This plate is the floor of a camera quadcopter's body, 800 a year; positions are in mm from the midpoint between the motors, nose to -y. Eight arm blocks stand on it, each on two M3 screws 7.6 apart, centred at (±33.8, ±24.3) and (±16, ±102.9) and turned 36 and 16 degrees from x, and beside them arm tabs 7 long, 4 wide and 1.3 high, at (±36.5, ±18.9) and (±13.3, ±108.4), push lengthwise with up to 140 N. It also takes M3 screws at (±15.25, ±15.25), (±12.5, -120.5) and (±17, 121.5), M2 on a 25.5 square about (0, -55), press nuts in 4.2 holes at (±40.5, ±10), 2 mm wall pegs at (±21.5, -94), (±33.2, -41.5), (±33.5, 48) and (±21.9, 92.5), a 20 x 2 pack strap outside x ±29, a second one across its top between y 68 and 89.5, a capacitor 12.5 across bedded on its top along x 0 from y 45.5 to 65.5, and a USB-C plug of 12.35 x 6.5 from below at (0, -85); a 0.88 kg pack hangs beneath.

The arm tabs decide this plate: it must hold eight of them in place and stay stiff between. I rout it from 6061-T6 sheet, drilling and countersinking from beneath, then turning it over to pocket it and cut it out.

Each tab gets a pocket 1.4 deep and 7.05 long, so it has 0.05 of play along the push. The cutter's round corners lie beside the tab, and its end bears on a flat face.

The arm, nose and tail screws are countersunk, which keeps their heads clear of the pack. A 6.8 sink over a 3.2 hole is 1.8 deep, so the sheet is 2.5 thick.

Shallow pockets, 1.5 deep, take out mass and leave a 1 mm floor. They spare the straps' ways, the capacitor's bed and the feet of the module at y -55. That bed ends at y 53, where a six-sided opening begins: the capacitor's last 12 mm hang over it, so silicone on the first 7.6 mm must hold all 4.5 g of it. The strap windows are 22.6 long for a 20 strap. A 14 mm hole passes the USB plug, whose diagonal is just under 14. More round and six-sided openings let air through.

The model, in CadQuery:

```python
"""Belly plate."""

import cadquery as cq
from math import atan2, cos, degrees, radians, sin, sqrt

WHEELBASE, MOTOR_X = 414, 160
MOTOR_Y = sqrt((WHEELBASE / 2) ** 2 - MOTOR_X**2)
CORNERS = {"front left": (1, -1), "front right": (-1, -1), "rear right": (-1, 1), "rear left": (1, 1)}
SIDES = (1, -1)
ARM_ANGLE, ARM_SPREAD = 26, 10  # the arm from x, and each truss from the arm
BELLY_T = 2.5
HULL = [(-203, 12.8), (-60, 30.2), (-18, 47.5), (18, 47.5), (79, 28.3), (127, 22)]  # y, half width
M2_CLEAR = 2.2
M3_CLEAR = 3.2
M3_SINK = 6.8
TRUSS_T = 4
TRUSS_OFFSET = 16.4
OUTER_ROOT = 146.3
INNER_ROOT = 165
ROOT_OVERHANG = 4.5
TAB_L = 7
TAB_DEPTH = 1.4
TAB_PLAY = 0.05
TAB_SLOT_R = 1.1
BLOCK_T = 8
BLOCK_PITCH = 7.6
PANEL_INSET = 0.6
BELLY_HALF = 44.8
BELLY_NOSE = -127
BELLY_TAIL = 140
BELLY_VENTS, MIDDLE_VENT, SPARE_HOLES = [(0, -85, 14), (0, -55, 14)], 15, [(32, 42), (27, 55)]
HEX_VENTS, HEX_R = [(0, -112, 11), (12, 40, 13), (-12, 40, 13), (0, 60.5, 17), (0, 91, 15.5)], 2  # x, y, across the corners
BELLY_SLOT = (23.2, 48, 2.6)  # x, length, width
STRAP_WINDOW = [(29.5, -11.3), (33, -11.3), (37, -4), (37, 4), (33, 11.3), (29.5, 11.3)]  # for a 20 x 2 strap, which lies across the plate's top between them; a second one passes round the plate's edges
BELLY_POCKETS = [  # the left halves of the pockets in the belly's inner face
    [(15, -95), (22.5, -88), (26, -60), (29, -48), (29, -33), (17, -22)], [(11.5, 113), (11.5, 134)]]
SIDE_POCKET, POCKET_DEPTH, POCKET_R, VIDEO_BOSS = [(3, 22), (17, 22), (29, 33), (29, 66), (3, 66)], 1.5, 3.2, 6
FRONT_PEGS = (-94, -41.5)
REAR_PEGS = (48, 92.5)
PEG_HOLE = 2.3
PEG_DEPTH = 1.8
PEG_INSET = 4.6
GUARD_SCREW = (40.5, 10)
TAIL_POST = (17, 121.5)
CHEEK_SCREW = (12.5, -120.5)
STACK_PITCH = 30.5
PRESS_NUT_HOLE = 4.2
VIDEO_PITCH = 25.5
VIDEO_Y = -55


def half_width(y):
    """Half the hull's width at y."""
    (y0, w0), (y1, w1) = next(((a, b) for a, b in zip(HULL, HULL[1:]) if y <= b[0]), HULL[-2:])
    return w0 + (w1 - w0) * (y - y0) / (y1 - y0)


def hull_line(y0, y1, inset):
    """The hull's left edge from y0 to y1, drawn in by inset."""
    return [(half_width(y) - inset, y) for y in (y0, *(y for y, _ in HULL[1:-1] if y0 < y < y1), y1)]


def both_sides(points):
    """A closed outline from its left half."""
    return [*points, *((-x, y) for x, y in reversed(points) if x)]


def pair(x, y):
    return [(side * x, y) for side in SIDES]


def square(pitch, y=0):
    return [(sx * pitch / 2, y + sy * pitch / 2) for sx, sy in CORNERS.values()]


def hex_corners(x, y, across):
    return [(x + across / 2 * cos(radians(a)), y + across / 2 * sin(radians(a))) for a in range(0, 360, 60)]


def prism(points, radius, z=0, height=BELLY_T):
    """An upright prism with rounded corners, from z up."""
    return cq.Workplane("XY", origin=(0, 0, z)).polyline(points).close().extrude(height).edges("|Z").fillet(radius)


def arm(corner):
    """On the floor under a motor, x outward along its arm."""
    sx, sy = corner
    angle = degrees(atan2(sy * sin(radians(ARM_ANGLE)), sx * cos(radians(ARM_ANGLE))))
    return cq.Location((sx * MOTOR_X, sy * MOTOR_Y, 0), (0, 0, 1), angle)


def flank(side, s, off):
    """On an arm's side: s along its truss, off from the motor's axis; x toward the body, z up."""
    inward = cq.Vector(-cos(radians(ARM_SPREAD)), side * sin(radians(ARM_SPREAD)), 0)
    out = cq.Vector(sin(radians(ARM_SPREAD)), side * cos(radians(ARM_SPREAD)), 0)
    return cq.Location(cq.Plane(inward * s + out * off, inward, cq.Vector(0, 0, 1)))


def on_truss(corner, outer, s, off):
    return arm(corner) * flank(corner[0] * corner[1] * (1 if outer else -1), s, off)


ROOTS = [(corner, outer, OUTER_ROOT if outer else INNER_ROOT) for corner in CORNERS.values() for outer in (True, False)]
BLOCK_SCREWS = [on_truss(c, outer, s + k * BLOCK_PITCH / 2, TRUSS_OFFSET - BLOCK_T / 2).toTuple()[0][:2] for c, outer, s in ROOTS for k in SIDES]
BELLY_SCREWS = [*BLOCK_SCREWS, *pair(*CHEEK_SCREW), *pair(*TAIL_POST)]
GUARD_SCREWS = [*pair(*GUARD_SCREW), *pair(GUARD_SCREW[0], -GUARD_SCREW[1])]
STACK = square(STACK_PITCH)
PEGS = [p for y in (*FRONT_PEGS, *REAR_PEGS) for p in pair(half_width(y) - PEG_INSET, y)]
TABS = [on_truss(c, outer, s + ROOT_OVERHANG - TAB_L / 2, TRUSS_OFFSET + TRUSS_T / 2) for c, outer, s in ROOTS]


def tab_slots():
    """The slots' ends locate the trusses' tabs; their round corners lie beside them."""
    slot = (
        cq.Workplane("XY", origin=(0, 0, BELLY_T - TAB_DEPTH))
        .box(TAB_L + TAB_PLAY, TRUSS_T + 2 * TAB_SLOT_R, TAB_DEPTH, centered=(True, True, False))
        .edges("|Z")
        .fillet(TAB_SLOT_R)
    )
    return [cq.Workplane(obj=slot.val().moved(tab)) for tab in TABS]


def belly_pockets():
    """They leave the straps' ways, the capacitor's bed and the video module's feet at full height."""
    floor = BELLY_T - POCKET_DEPTH
    bosses = (
        cq.Workplane("XY", origin=(0, 0, floor))
        .pushPoints(square(VIDEO_PITCH, VIDEO_Y))
        .circle(VIDEO_BOSS / 2)
        .extrude(POCKET_DEPTH)
    )
    outlines = (*map(both_sides, BELLY_POCKETS), *([(side * x, y) for x, y in SIDE_POCKET] for side in SIDES))
    return [prism(corners, POCKET_R, floor, POCKET_DEPTH).cut(bosses) for corners in outlines]


edge = [(16, BELLY_NOSE), *hull_line(-112, -23, PANEL_INSET)[:-1], (BELLY_HALF, -23), (BELLY_HALF, 24.5), *hull_line(24.5, BELLY_TAIL, PANEL_INSET)[1:]]
belly = prism(both_sides(edge), 2)
for x, y, d in (*BELLY_VENTS, (0, 0, MIDDLE_VENT)):
    belly = belly.faces(">Z").workplane(origin=(0, 0, 0)).pushPoints([(x, y)]).hole(d)
for vent in HEX_VENTS:
    belly = belly.cut(prism(hex_corners(*vent), HEX_R))
belly = belly.cut(cq.Workplane("XY").pushPoints(pair(BELLY_SLOT[0], 0)).slot2D(*BELLY_SLOT[1:], 90).extrude(BELLY_T))
for side in SIDES:
    belly = belly.cut(prism([(side * x, y) for x, y in STRAP_WINDOW], 1.1))

for recess in (*belly_pockets(), *tab_slots()):
    belly = belly.cut(recess)

for places, d in ((square(VIDEO_PITCH, VIDEO_Y), M2_CLEAR), (GUARD_SCREWS, PRESS_NUT_HOLE), ([*STACK, *SPARE_HOLES], M3_CLEAR)):
    belly = belly.faces(">Z").workplane(origin=(0, 0, 0)).pushPoints(places).hole(d)

# the screws enter from below, where the workplane's y runs backward
underside = cq.Workplane(cq.Plane((0, 0, 0), (1, 0, 0), (0, 0, -1)))
belly = (
    belly.copyWorkplane(underside)
    .pushPoints([(x, -y) for x, y in BELLY_SCREWS])
    .cskHole(M3_CLEAR, M3_SINK, 90)
)
belly = belly.faces(">Z").workplane(origin=(0, 0, 0)).pushPoints(PEGS).hole(PEG_HOLE, PEG_DEPTH)

result = belly
```
